Needed: the shelf for a 7 kg wire feeder beside a hanging welding robot, 200 a year.

Measure outward from the face of the upright hanger plate that carries it, and sideways from the middle. The shelf is welded to that face. The hanger is 350 mm wide and reaches 46 mm below the shelf's top. A gusset 8 mm thick supports the shelf from below, 137 mm to one side, out to 107 mm.

The feeder covers 39 to 245 mm outward and 165 mm to each side, on a 10 mm insulating pad. Its M6 threads are 67 and 217 mm out, 115 mm to each side. The screws come from below through insulating bushes, with a spigot of 9 mm diameter and 3.8 mm length.

Allow for a 200 N pull on the outer edge. The shelf is earthed; the feeder must not be.

The bushes settle the sheet: at 4 mm it is 0.2 mm thicker than their spigots are long, so the bushes bear on the sheet with their collars, and not on the pad with their ends. The four holes are 9.4 mm, to let the spigots in freely.

A flat 4 mm sheet, 330 mm wide and 247 mm long, would sag 2.7 mm under the 200 N. Bending both sides down into a channel 42 mm high raises its stiffness over eighty times. The lips end 4 mm above the hanger's lower edge, so the weld can run to their ends. Length and width follow the feeder's outline.

With the feeder's own weight the root sees 59 Nm, or about 15 MPa.

It is laser-cut from S235 and bent twice over a 6 mm inside radius. The blank is too large for our tumbler, so its edges are brushed before it is welded and painted with the boom.

The part in build123d (millimetres):

```python
"""Feeder shelf, drawn where it sits in the station: the origin is on the floor, under the middle of the robot's column, and z is up.

The hanger's face is at x = -223 and outward is -x; the shelf's middle is at y = -1255, and its top at z = 2430.
"""

import math
from collections import namedtuple
from build123d import *

Bolts = namedtuple("Bolts", "axis way at points size length grip kind", defaults=["ISO4762"])
BRUSHED_EDGE = 0.25


def polar(radius, angle, centre=(0, 0)):
    return centre[0] + radius * math.cos(math.radians(angle)), centre[1] + radius * math.sin(math.radians(angle))


def grid(us, vs):
    return [(u, v) for u in us for v in vs]


def corners(*points):
    """An outline from its corners (u, v, radius), as the circles (u, v, radius) that it runs round anticlockwise; hollow corners are negative."""
    if sum(a[0] * b[1] - a[1] * b[0] for a, b in zip(points, points[1:] + points[:1])) < 0:
        points = points[::-1]
    circles = []
    for before, (u, v, radius), after in zip(points[-1:] + points[:-1], points, points[1:] + points[:1]):
        back, on = (Vector(p[0] - u, p[1] - v).normalized() for p in (before, after))
        turn = on.cross(back).Z
        centre = Vector(u, v) + (back + on) * (radius / abs(turn))
        circles.append((centre.X, centre.Y, math.copysign(radius, turn)))
    return circles


def oblong(u0, u1, v0, v1, radius=0):
    return corners((u0, v0, radius), (u1, v0, radius), (u1, v1, radius), (u0, v1, radius))


def disc(diameter, centre=(0, 0)):
    return [(*centre, diameter / 2)]


def bearing_to(a, b):
    return math.degrees(math.atan2(b[1] - a[1], b[0] - a[0]))


O = (0, 0)
END_PLATE_HALF = 215
LIGHT_PLATE = 8
SHELF_TOP, SHELF_THICK, SHELF_LIP, SHELF_FRONT, SHELF_BACK, SHELF_END, PAD_THICK = 2430, 4, 42, -1420, -1090, -470, 10
SHELF_ROOT, SHELF_BEND = -END_PLATE_HALF - LIGHT_PLATE, 6
FEEDER_FLOOR = SHELF_TOP + PAD_THICK
FEEDER_BUSH_HOLE, FEEDER_BUSH_COLLAR, FEEDER_WASHER = 9.4, 2, (6.4, 12, 1.6)  # a shoulder bush keeps each screw off the earthed shelf
FEEDER_SCREWS = Bolts("Z", -1, FEEDER_FLOOR, grid((-440, -290), (SHELF_FRONT + 50, SHELF_BACK - 50)), 6, 30, PAD_THICK + SHELF_THICK + FEEDER_BUSH_COLLAR + FEEDER_WASHER[2])
SHELF_HOLES = [disc(FEEDER_BUSH_HOLE, point) for point in FEEDER_SCREWS.points]
CUT = Mode.SUBTRACT


def spot(axis, point, level):
    u, v = point
    return Vector({"X": (level, u, v), "Y": (u, level, v), "Z": (u, v, level)}[axis])


def along(axis, way=1, point=O, level=0, turn=0):
    """The place of a piece whose z runs along an axis, and whose x is turned that far from the first direction across it."""
    return Plane(spot(axis, point, level), spot(axis, polar(1, turn), 0), spot(axis, O, way)).location


def sketch(axis, level, circles, grow=0):
    """The face inside an outline that runs round these circles, moved outward by grow."""
    circles = [(u, v, r + grow) for u, v, r in circles]
    if len(circles) == 1:
        return Face(Wire.make_circle(circles[0][2], Plane(along(axis, 1, circles[0][:2], level, 10))))
    pairs = list(zip(circles, circles[1:] + circles[:1]))
    normals = [bearing_to(a, b) - math.degrees(math.acos((a[2] - b[2]) / math.dist(a[:2], b[:2]))) for a, b in pairs]
    edges = []
    for (a, b), before, after in zip(pairs, normals[-1:] + normals, normals):
        sweep_angle = (after - before) % 360 - 360 * (a[2] < 0)
        if abs(a[2]) > 1e-6:
            edges.append(Edge.make_three_point_arc(*(spot(axis, polar(a[2], before + sweep_angle * k, a), level) for k in (0, 0.5, 1))))
        edges.append(Edge.make_line(*(spot(axis, polar(c[2], after, c), level) for c in (a, b))))
    return Face(Wire(edges))


def prism(axis, circles, start, end, mode=Mode.ADD, grow=0):
    extrude(sketch(axis, start, circles, grow), amount=abs(end - start), dir=spot(axis, O, math.copysign(1, end - start)), mode=mode)


def rim(builder, axis, level):
    return [e for e in builder.edges() if all(abs(getattr(e @ t, axis) - level) < 1e-4 for t in (0, 0.4, 1))]


channel = oblong(SHELF_FRONT, SHELF_BACK, SHELF_TOP - 2 * SHELF_LIP, SHELF_TOP, SHELF_BEND + SHELF_THICK)
with BuildPart() as p:
    prism("X", channel, SHELF_END, SHELF_ROOT)
    prism("X", channel, SHELF_END, SHELF_ROOT, CUT, -SHELF_THICK)
    split(bisect_by=Plane.XY.offset(SHELF_TOP - SHELF_LIP))
    chamfer(rim(p, "X", SHELF_END) + list(p.edges().filter_by(Axis.X).group_by(Axis.Z)[0]), BRUSHED_EDGE)
    for hole in SHELF_HOLES:
        prism("Z", hole, SHELF_TOP - SHELF_THICK, SHELF_TOP, CUT)

result = p.part
```
